We need a grommet where the lead leaves a servo's case. The lead is a flat ribbon of three cores, each 1.2 mm across at 1.25 mm pitch, so 3.7 × 1.2 mm overall. It is threaded through before it is soldered inside.

The exit is a notch in the end wall, 5.2 mm wide and 2.4 mm high once the case is shut, through a wall 1.9 mm thick. The lead runs through the middle of the notch. The grommet is laid into the open notch from one side, and the closing case half traps it.

A tug must not pull the grommet out, and the lead must not bend sharply at the wall. The servo is lowered through a close-fitting frame opening, so whatever stands outside has to give way. Dry use from −10 to 50 °C, 100,000 a year.

It has to be squeezed, bent and pushed past a frame, so a soft thermoplastic elastomer suits it, injection moulded with a side core for the lead.

The neck is 5.2 mm wide, 2.7 mm high and 2 mm long. The shut case presses it by 0.3 mm. A flange on each side of the wall is 6.8 mm wide, 0.8 mm more than the notch on either side, and holds it against a pull in both directions.

The lead's slot is 1.05 mm high and 3.55 mm wide, a little under the ribbon's 1.2 × 3.7 mm, so the grommet grips the insulation.

Outside, a 4 mm nose tapers from 6 × 3 to 5 × 2.4 mm. It gets softer toward its tip and spreads the bend along the lead.

CAD program (FreeCAD, mm):

```python
"""Strain relief. Along X; the outer face of the case is at x = 0."""

import math

import FreeCAD as App
import Part
from FreeCAD import Vector

WIRE_PITCH = 1.25
LEAD_SLOT = 1.05
FLANGE = (1.3, 6.8, 3.8)
NECK = (2, 5.2, 2.7)
INNER_FLANGE = (0.9, 6.8, 2.8)
NOSE_L, NOSE_ROOT, NOSE_TIP = 4, (6, 3), (5, 2.4)


def rounded_rectangle(x, width, height, radius):
    """Wire across X, with the width along Y and the height along Z."""
    y, z = width / 2 - radius, height / 2 - radius
    corners = []
    for cy, cz, start in ((y, z, 0), (-y, z, 90), (-y, -z, 180), (y, -z, 270)):
        angles = [math.radians(start + a) for a in (0, 45, 90)]
        corners.append([Vector(x, cy + radius * math.cos(a), cz + radius * math.sin(a))
                        for a in angles])
    edges = []
    for i, points in enumerate(corners):
        edges.append(Part.Arc(*points).toShape())
        edges.append(Part.LineSegment(points[2], corners[(i + 1) % 4][0]).toShape())
    return Part.Wire(edges)


relief = Part.makeLoft([
    rounded_rectangle(-FLANGE[0], *NOSE_ROOT, 0.4),
    rounded_rectangle(-FLANGE[0] - NOSE_L, *NOSE_TIP, 0.4),
], True)

x = -FLANGE[0]
sections = []
for length, width, height in (FLANGE, NECK, INNER_FLANGE):  # outer flange, neck and inner flange
    profile = Part.Face(rounded_rectangle(x, width, height, 0.3))
    sections.append(profile.extrude(Vector(length, 0, 0)))
    x += length
relief = relief.multiFuse(sections).removeSplitter()

x, r = -2 * NOSE_L, LEAD_SLOT / 2
slot = Part.Wire([
    Part.LineSegment(Vector(x, -WIRE_PITCH, -r), Vector(x, WIRE_PITCH, -r)).toShape(),
    Part.Arc(Vector(x, WIRE_PITCH, -r), Vector(x, WIRE_PITCH + r, 0), Vector(x, WIRE_PITCH, r)).toShape(),
    Part.LineSegment(Vector(x, WIRE_PITCH, r), Vector(x, -WIRE_PITCH, r)).toShape(),
    Part.Arc(Vector(x, -WIRE_PITCH, r), Vector(x, -WIRE_PITCH - r, 0), Vector(x, -WIRE_PITCH, -r)).toShape(),
])
relief = relief.cut(Part.Face(slot).extrude(Vector(4 * NOSE_L, 0, 0)))

result = relief
Part.show(result)
```
